Each knife bearing of a beam balance sits in the outer face of a cast post and has to be shut in against dust. Datum: an M2 tapped hole in that face.

The post is 18.6 mm wide at the face, 18.8 mm wide 4 mm behind it, and its top lies 24.1 to 24.3 mm above the hole. The bearing and its 0.5 mm end plate lie flush with the face and would fall out if left open. A slot 5.2 mm wide runs from the post's top down to the knife, 7 mm deep from the face.

At the fulcrum posts the knife's edge is 16.5 mm above the hole. 6 mm behind the face the knife's upper side stands 4.5 mm over its edge. When the balance is carried, the knife must not lift more than 3 mm. On the two hanger posts the edge is 18.5 mm up. One part should serve all four posts: 80,000 a year. The nearest magnets are about 220 mm away.

One folded sheet can shut the face, wrap the post and reach in over the knife. I use 0.5 mm stainless 304, which needs no coating and is hardly magnetic. A progressive die folds it at this number, with inside radii of one thickness.

The sides are 19.2 mm apart and 4 mm deep, so they slip over the drafted post with 0.2 to 0.3 mm a side and stop the cover from turning on its single screw. The top lies 24.5 mm above the hole.

From the top a tongue, 3.6 mm wide, goes back and then 3 mm down into the 5.2 mm slot. It ends 21.5 mm above the screw, which is 5 mm over the fulcrum edge, so the knife can rise about 0.5 mm. On the hanger posts it ends 3 mm above the edge and stays clear. The lower end is rounded, and the screw hole is 2.4 mm.

The model, in FreeCAD:

```python
"""Bearing cover. The origin is the tapped hole's centre in the post's face; +Y points up the post, +Z out of the face."""

import FreeCAD as App
import Part
from FreeCAD import Vector

COVER_T, COVER_W, COVER_UP, COVER_DOWN, COVER_CHORD, COVER_SIDE, COVER_TOP, M2_CLEAR = 0.5, 19.2, 24.5, 6.5, 2.5, 4, 5, 2.4
KEEPER_W, KEEPER_H = 3.6, 3  # the cover's tongue over the knife


def block(low, high, edges, radius):
    """A box between two corners, with some of its edges rounded."""
    size = [b - a for a, b in zip(low, high)]
    box = Part.makeBox(*size, Vector(*low))
    # each edge is given by the direction of its middle from the box's centre
    middles = [Vector(*[a + s * (1 + d) / 2 for a, s, d in zip(low, size, edge)]) for edge in edges]
    rounded = [e for e in box.Edges if any(e.CenterOfMass.distanceToPoint(m) < 1e-6 for m in middles)]
    return box.makeFillet(radius, rounded)


def folded(outer, inner, edges, thickness, radius):
    """A bent sheet, from the corners of its outer and inner blocks."""
    return block(*outer, edges, radius + thickness).cut(block(*inner, edges, radius))


x, flat = COVER_W / 2, COVER_W / 2 - COVER_T

# face plate with the two sides
sides = folded(
    ((-x - COVER_T, -1, -COVER_SIDE), (x + COVER_T, COVER_UP - 1, COVER_T)),
    ((-x, -1, -COVER_SIDE), (x, COVER_UP - 1, 0)),
    [(-1, 0, 1), (1, 0, 1)], COVER_T, COVER_T,
)

# face plate with the top
w = flat - COVER_T
end = folded(
    ((-w, 0, -COVER_TOP), (w, COVER_UP + COVER_T, COVER_T)),
    ((-w, 0, -COVER_TOP), (w, COVER_UP, 0)),
    [(0, 1, 1)], COVER_T, COVER_T,
)

k = KEEPER_W / 2
tongue = -COVER_TOP - COVER_T
keeper = folded(
    ((-k, COVER_UP - KEEPER_H, tongue - COVER_T), (k, COVER_UP + COVER_T, -COVER_T - 1)),
    ((-k, COVER_UP - KEEPER_H, tongue), (k, COVER_UP, -COVER_T - 1)),
    [(0, 1, -1)], COVER_T, COVER_T,
)

# rounded lower part
left, right = Vector(-flat, -COVER_CHORD, 0), Vector(flat, -COVER_CHORD, 0)
straight = Part.makePolygon([left, Vector(-flat, 0, 0), Vector(flat, 0, 0), right])
arc = Part.Arc(right, Vector(0, -COVER_DOWN, 0), left).toShape()
lower = Part.Face(Part.Wire(straight.Edges + [arc])).extrude(Vector(0, 0, COVER_T))

screw_hole = Part.makeCylinder(M2_CLEAR / 2, COVER_T + 2, Vector(0, 0, -1))

cover = sides.multiFuse([end, keeper, lower]).cut(screw_hole).removeSplitter()

result = cover
Part.show(result)
```
